We need the upper side member of a welded machine cabinet, 400 a year. It lies front to back on two posts of 60 x 60 x 3 mm steel tube. Measured from its middle, the posts' centres are at ±490 mm.

Four table pads, 40 mm square, stand on its top at −415, −130, 270 and 490 mm, 60 mm above the posts' ends. Three 60 x 60 mm cross tubes butt against its inner face at −130, 270 and 490 mm, and a 50 x 25 mm one at −415 mm, all flush with its top. The inner and outer faces must stay in line with the posts'. Cover sheets leave 58 mm beyond each post's centre.

Worst load: 2,400 N, taken at mid-span. The cabinet is welded and then powder coated, and stands in a dry workshop.

The posts and pads leave a 60 x 60 mm envelope, so a square tube of S235 fills it, cut from the same 3 mm stock as the posts. One bar size then serves both.

With 2,400 N in the middle of 980 mm, the moment is 2,400 x 0.98 / 4 = 588 N·m. The section modulus is 11,900 mm³, which gives 49 MPa, about a fifth of the steel's yield. There is no hole to weaken it.

The length is 1,040 mm. That brings the ends flush with the posts' outer faces and carries the whole of the rear pad, which reaches to 510 mm. It leaves 28 mm to the cover sheets.

Both ends stay open. Welding heat can therefore not build up pressure inside, and the rail needs no vent. The only work is two square saw cuts.

The model, in FreeCAD:

```python
"""Side rail."""

import FreeCAD as App
import Part
from FreeCAD import Vector

TUBE, TUBE_WALL, TUBE_R = 60, 3, 5
POST_Y = 490


def rounded_bar(w, h, r, length):
    """Solid bar along x, centred on the origin, with rounded long edges."""
    bar = Part.makeBox(length, w, h, Vector(-length / 2, -w / 2, -h / 2))
    long_edges = [e for e in bar.Edges if abs(e.CenterOfMass.x) < 1e-6]
    return bar.makeFillet(r, long_edges)


def tube(w, h, wall, length, r=TUBE_R):
    """Rectangular steel tube along x."""
    outer = rounded_bar(w, h, r, length)
    inner = rounded_bar(w - 2 * wall, h - 2 * wall, r - wall, length)
    return outer.cut(inner)


def make_side_rail():
    return tube(TUBE, TUBE, TUBE_WALL, 2 * POST_Y + TUBE)


result = make_side_rail()
Part.show(result)
```
